An electric actuator raises the cutting deck of a mower by turning a crank. Its rod end sits between two equal plates, and you are designing that plate.

Datum: the crank's pivot, seen from the right, with angles measured up from forward and the deck at its usual height. A hub tube of 35 mm lies on the pivot. A cross bar of 22 mm, 92 mm from it at 48 degrees, takes the turning force to the crank on the other side. The rod's 10 mm pin lies 72 mm from the pivot at 72 degrees and pushes forward to lift, which turns the crank clockwise.

One actuator pushes with up to 1,500 N, shared by two plates. When the deck runs onto a hump, the crank must be free to turn another 16 degrees in the lifting direction while the rod stands still. Wet grass and dust surround it. We need 2,000 a year.

The crank must run ahead of the rod by 16 degrees, so the pin sits in a curved slot. The slot is 10.3 mm wide on a radius of 72 mm, and lets the pin's centre move from 72 to 88 degrees. The deck's weight keeps the pin at the 72 degree end; on a hump the plate turns and the slot slides along the pin.

The plate is 6 mm S235, cut by laser. Each one takes 750 N, which presses on the slot with 750 / (10 × 6) = 12.5 MPa. Between the loaded end of the slot and the bar's hole 23 mm of metal remains.

Holes of 35.4 and 22.4 mm fit over hub and bar with 0.4 mm of play. The two tubes thus locate the plate for welding and share the turning force. The outline is a taut line round three eyes, leaving about 8 mm round the hub, 7 mm round the bar and 9 mm past the free end of the slot.

CAD program (OpenSCAD, mm):

```openscad
// Lever cheek.

$fn = 96;

HEAVY = 6;
BAR_LEVER = 92;
BAR_ANGLE = 48;
// the rod's pin lies at the end of a slot, so that the deck rides up over a hump
ACTUATOR_LEVER = 72;
ROD_ANGLE = 72;
FLOAT = 16;
ROD_EYE = 14;
HUB_DIAMETER = 35;
BAR = 22;
PIN = 10;

WELD_PLAY = 0.4;
PIN_PLAY = 0.3;
HUB_EYE = HUB_DIAMETER / 2 + 8;
BAR_EYE = BAR / 2 + 7;

function polar(radius, angle) = radius * [cos(angle), sin(angle)];

module at_polar(radius, angle) {
    rotate(angle) translate([radius, 0]) children();
}

module slot_arc(radius, start, sweep, width) {
    steps = 16;
    polygon([
        for (i = [0:steps]) polar(radius + width / 2, start + sweep * i / steps),
        for (i = [steps:-1:0]) polar(radius - width / 2, start + sweep * i / steps)
    ]);
    for (angle = [start, start + sweep])
        at_polar(radius, angle) circle(d = width);
}

linear_extrude(HEAVY)
    difference() {
        hull() {
            circle(HUB_EYE);
            at_polar(BAR_LEVER, BAR_ANGLE) circle(BAR_EYE);
            at_polar(ACTUATOR_LEVER, ROD_ANGLE + FLOAT) circle(ROD_EYE);
        }
        circle(d = HUB_DIAMETER + WELD_PLAY);
        at_polar(BAR_LEVER, BAR_ANGLE) circle(d = BAR + WELD_PLAY);
        slot_arc(ACTUATOR_LEVER, ROD_ANGLE, FLOAT, PIN + PIN_PLAY);
    }
```
